- Joins an arm to the body of a soft-looking toy robot, and hides the joint.
- Datum: the body's vertical axis, at the height of the pad's middle. Distances outward in mm.
- Body: a foam cone, radius 16.3 at this height, leaning inward 6.5° toward the top.
- Window in the body: upright slot with round ends, 9.15 × 4.15 where it starts at 16.9, narrowing inward at 10° a side. The hard core behind it is at 13.3.
- Arm: level, its end face at 21.0 and 0.4 above the datum, with a 3.0 square peg, 2.4 long.
- The peg must not turn, since it sets the arm's pose.
- The arm weighs about 0.2 g; children will tug at it.
- Two per toy, one shape for both sides: 200,000 a year.

Adhesive alone would let the pad slide on a sloping cone while it sets. A key on its back, 9 × 4 mm at the root and 2.6 mm deep, drops into the body's window. The 10° taper centres it, and its long shape stops it turning. The rest of the back is hollowed to the cone, so the whole area bonds.

The outer face lies at 21.0, where the arm ends. It measures 10.4 × 12.3 mm before its edge is rounded, with 2.8 mm corners; the edge radius is 2.1 mm, for the hand-pressed look. The sides widen toward the body by 7°, which also frees the pad from its mould.

The arm's socket is 3.05 mm square and 2.55 mm deep, leaving room for glue behind the peg. The pad is 4.7 mm thick here, and with the key behind it 4.2 mm of foam remains under the socket.

EVA foam matches the body in look and bonds well to it.

The model, in FreeCAD:

```python
"""Shoulder pad. The origin is the brief's datum; Z points outward along the arm, and Y up the body."""

from math import radians, sqrt, tan

import FreeCAD as App
import Part
from FreeCAD import Vector

FIT, CLOSE_FIT = 0.15, 0.05  # behind the arm's peg, for glue, and across the peg
SLIP = 0.05  # the least step or gap
TORSO_FROM, TORSO_TO, TORSO_R, TORSO_LEAN = 18.8, 42.2, 18.2, 6.5
DOUGH_WALL = 3.0


def torso_r(z):
    return TORSO_R - (z - TORSO_FROM) * tan(radians(TORSO_LEAN))


def core_r(z):
    return torso_r(z) - DOUGH_WALL


KEY_WIDTH, KEY_LENGTH, KEY_DEPTH, KEY_TAPER = 4.0, 9.0, 2.6, 10  # of the pad's key, in the torso
ARM_PEG = 3.0
ARM_PEG_LENGTH = 2.4
RING_FROM = 10.2
COLLAR_TO = 50.5
NECK_R = core_r(TORSO_TO)
PAD_Z, PAD_HEIGHT, PAD_FACE, PAD_CORNER, PAD_EDGE, PAD_SLOPE = 35.3, 12.3, 21.0, 2.8, 2.1, 7
PAD_DEPTH = 10.4
ARM_Z = 35.7


def torso_cone():
    """The torso's outside, with its axis along the pad's Y."""
    cone = Part.makeCone(torso_r(RING_FROM), torso_r(COLLAR_TO), COLLAR_TO - RING_FROM, Vector(0, 0, RING_FROM))
    cone.rotate(Vector(0, 0, 0), Vector(1, 0, 0), -90)
    cone.translate(Vector(0, -PAD_Z, 0))
    return cone


def pad_outline(z, grow=0.0):
    """The pad's rounded rectangle, grown evenly all round."""
    x, y = PAD_DEPTH / 2 + grow, PAD_HEIGHT / 2 + grow
    r = PAD_CORNER + grow
    cx, cy = x - r, y - r
    k = r * sqrt(0.5)
    return Part.Wire([
        Part.LineSegment(Vector(x, -cy, z), Vector(x, cy, z)).toShape(),
        Part.Arc(Vector(x, cy, z), Vector(cx + k, cy + k, z), Vector(cx, y, z)).toShape(),
        Part.LineSegment(Vector(cx, y, z), Vector(-cx, y, z)).toShape(),
        Part.Arc(Vector(-cx, y, z), Vector(-cx - k, cy + k, z), Vector(-x, cy, z)).toShape(),
        Part.LineSegment(Vector(-x, cy, z), Vector(-x, -cy, z)).toShape(),
        Part.Arc(Vector(-x, -cy, z), Vector(-cx - k, -cy - k, z), Vector(-cx, -y, z)).toShape(),
        Part.LineSegment(Vector(-cx, -y, z), Vector(cx, -y, z)).toShape(),
        Part.Arc(Vector(cx, -y, z), Vector(cx + k, -cy - k, z), Vector(x, -cy, z)).toShape(),
    ])


def key_outline(z, grow=0.0):
    """The outline of a key that stands in a window of the torso."""
    r = KEY_WIDTH / 2 + grow
    cy = (KEY_LENGTH - KEY_WIDTH) / 2
    return Part.Wire([
        Part.LineSegment(Vector(r, -cy, z), Vector(r, cy, z)).toShape(),
        Part.Arc(Vector(r, cy, z), Vector(0, cy + r, z), Vector(-r, cy, z)).toShape(),
        Part.LineSegment(Vector(-r, cy, z), Vector(-r, -cy, z)).toShape(),
        Part.Arc(Vector(-r, -cy, z), Vector(0, -cy - r, z), Vector(r, -cy, z)).toShape(),
    ])


PAD_KEY = torso_r(PAD_Z - KEY_LENGTH / 2) + SLIP


def arm_socket(start, end):
    """The room for the arm's square peg, and for its glue."""
    side = ARM_PEG + CLOSE_FIT
    return Part.makeBox(side, side, end - start, Vector(-side / 2, -side / 2, start))


pad_grow = (PAD_FACE - NECK_R) * tan(radians(PAD_SLOPE))
pad = Part.makeLoft([pad_outline(PAD_FACE), pad_outline(NECK_R, pad_grow)], True, True)
pad = pad.makeFillet(PAD_EDGE, [e for e in pad.Edges if e.CenterOfMass.z > PAD_FACE - 0.001])
pad = pad.cut(torso_cone())

# Key in the torso, and the arm's socket
key_shrink = KEY_DEPTH * tan(radians(KEY_TAPER))
key = Part.makeLoft([key_outline(PAD_KEY), key_outline(PAD_KEY - KEY_DEPTH, -key_shrink)], True, True)
pad = pad.fuse(key).removeSplitter()
socket = arm_socket(PAD_FACE - ARM_PEG_LENGTH - FIT, PAD_FACE)
pad = pad.cut(socket.translated(Vector(0, ARM_Z - PAD_Z, 0)))

result = pad
Part.show(result)
```
